- Job: holds a fixed false front in a vanity's face frame. In the upper position it also stiffens the rail under a stone counter.
- Datum: front face of the frame; y back.
- The opening is 525 mm wide and 157 mm high, between an upper and a lower rail. Both rails are 18 mm thick and reach from y = 0 to 45.
- The false front is 18 mm thick, its back at y = 18. It must be adjustable by 2 mm every way, to even its gaps.
- One cleat sits against each rail. The basin behind leaves room to y = 50.
- Load: up to 900 N on the upper rail at mid-span.
- Damp air; four per vanity, 8,000 a year.

An 18 x 45 mm rail lying flat is a poor beam, with a second moment of only 22,000 mm⁴. Height is what helps, so the cleat is a maple strip standing 70 mm high and 27 mm deep, glued along the rail. Its own second moment is 772,000 mm⁴. Even if it took all 900 N over 525 mm, the stress would be 118,000 / 22,050 = 5.4 MPa.

The 27 mm depth fills the space from the false front's back to the rear of the rails. Two cleats leave 17 mm between them in the opening. Each is 523 mm long, with 1 mm free at each end so that it slips in after the frame is glued.

Two 8 mm holes take 4 mm washer-head screws, which gives the false front its 2 mm of shift. They lie at half height, 200 mm from the middle, away from the greatest bending stress.

CAD program (CadQuery, mm):

```python
"""Cleat. Holds a false front, and stiffens the rail that it is glued along.

Here y = 0 is the cleat's rear face, which lies 45 behind the front of the frame; x and z start from its middle.
"""

import cadquery as cq

W = 1520
T = 18
BAY = 264
STILE_W, FRAME_D = 85, 45
CLEAT_H, CLEAT_SCREWS = 70, (-200, 200)
END_PLAY = 1  # at each end of a strip that goes between fixed pieces
RAIL_L = W - 2 * STILE_W
CUPBOARD_W = (RAIL_L - BAY) / 2 - T
ADJUST_HOLE = 8  # lets a front shift 2 each way on its screws, to even its gaps

cleat = (
    cq.Workplane("XZ")
    .rect(CUPBOARD_W - 2 * END_PLAY, CLEAT_H)
    .extrude(FRAME_D - T)
    .faces(">Y")
    .workplane(origin=(0, 0, 0))
    .pushPoints([(x, 0) for x in CLEAT_SCREWS])
    .hole(ADJUST_HOLE)
)

result = cleat
```
